On the far side of a child's wrist-driven prosthetic hand, this part links the forearm cuff to the wrist pivot. Datum: the wrist axis, where it crosses the outer face of the hand's hinge arm.

- The pivot is a bush 4.5 mm across, fixed to the hinge arm. Its collar is 0.75 mm thick, and 4.25 mm of barrel is left beyond it. The part turns on this barrel. A 7 mm washer under the pivot's lock nut is clamped against the barrel's end.
- The hinge arm's end sweeps 5.4 mm round the axis.
- The cuff's flat wall lies 0.5 mm inward of the datum face. Two M3 studs stand out of it by 9.5 mm, 22 and 48 mm behind the axis and in line with it. Each takes a 0.5 mm washer and a 2.4 mm nut.
- Load: up to 55 N at the pivot, in any direction in the plane of the wall.
- Swing: 45°, about 500 times a day.
- Sweat and rain, 0 to 40 °C.
- 40 a year.

The part has to reach from a pivot outside the hinge arm to a cuff wall that lies further in. I make it a flat bar, 9 mm high and 4 mm thick, with a 1.35 mm packing on its inner face to fill the gap to the cuff. The packing starts 14 mm behind the axis, well clear of the arm's 5.4 mm sweep. At the studs the bar is 5.35 mm thick, so washer and nut still find full thread.

It is printed in PLA on its flat outer face, so that the layers lie in the plane of the load. If all 55 N act across the bar, the first stud hole sees 55 × 22 = 1,210 N·mm. Taken as solid, that section has a modulus of 68 mm³, which gives 18 MPa.

The pivot hole is drilled to 4.6 mm for a smooth fit on the bush, with a small lead-in. A 4 mm thickness on 4.25 mm of barrel leaves 0.25 mm of end play, so the nut can be tight while the bar swings.

CAD program (FreeCAD, mm):

```python
"""Cuff bar. The far cuff bar, with a packing that reaches in to the cuff.

The origin is on the wrist axis at the bar's outer face, 4.85 mm outward of the brief's datum. x runs to the rear, and -y in toward the cuff.
"""

import FreeCAD as App
import Part
from FreeCAD import Vector

BOLT_HOLE = 3.4
BUSH_COLLAR = 0.75
BUSH_HOLE = 4.6
WRIST_GAP = BUSH_COLLAR + 0.1  # between the two bars of a wrist pivot
LEAD_IN = 0.4
HAND_WIDTH = 66
BAR_THICK = 5
ARM_THICK = 4
ARM_HEIGHT = 9
BAR_Y = HAND_WIDTH / 2 - BAR_THICK  # inner faces
ARM_Y = BAR_Y - ARM_THICK
CORNER = 1.5
CRANK = 3
CUFF_Y = 24.5  # outer face of the cuff's far wall
CUFF_BAR_Y = ARM_Y - CRANK + 2 * ARM_THICK + WRIST_GAP  # outer face
CUFF_BAR_LENGTH, PACKING_FROM = 55, 14
CUFF_BAR_SCREWS = (22, 48)
INWARD = Vector(0, -1, 0)
OUTWARD = Vector(0, 1, 0)


def bar_blank(front, rear, height, thick):
    """A flat bar along x, from y = 0 inward to -thick, with its corners rounded."""
    bar = Part.makeBox(rear - front, thick, height, Vector(front, -thick, -height / 2))
    corners = [e for e in bar.Edges if abs(e.CenterOfMass.y + thick / 2) < 0.01]
    bar = bar.makeFillet(CORNER, corners)
    rims = [e for e in bar.Edges if abs(e.CenterOfMass.y + thick / 2) > 0.01]
    return bar.makeChamfer(LEAD_IN, rims)


blank = bar_blank(-ARM_HEIGHT / 2, CUFF_BAR_LENGTH, ARM_HEIGHT, ARM_THICK)
packing = bar_blank(PACKING_FROM, CUFF_BAR_LENGTH, ARM_HEIGHT, CUFF_BAR_Y - ARM_THICK - CUFF_Y)
packing.translate(Vector(0, -ARM_THICK, 0))
bar = blank.fuse(packing).removeSplitter()

bush_hole = Part.makeCylinder(BUSH_HOLE / 2, ARM_THICK + 2, Vector(0, 1, 0), INWARD)
bush_lead_in = Part.makeCone(BUSH_HOLE / 2 + LEAD_IN, BUSH_HOLE / 2, LEAD_IN, Vector(0, -ARM_THICK, 0), OUTWARD)
bar = bar.cut(bush_hole).cut(bush_lead_in)
for x in CUFF_BAR_SCREWS:
    bar = bar.cut(Part.makeCylinder(BOLT_HOLE / 2, CUFF_BAR_Y - CUFF_Y + 2, Vector(x, 1, 0), INWARD))

result = bar
Part.show(result)
```
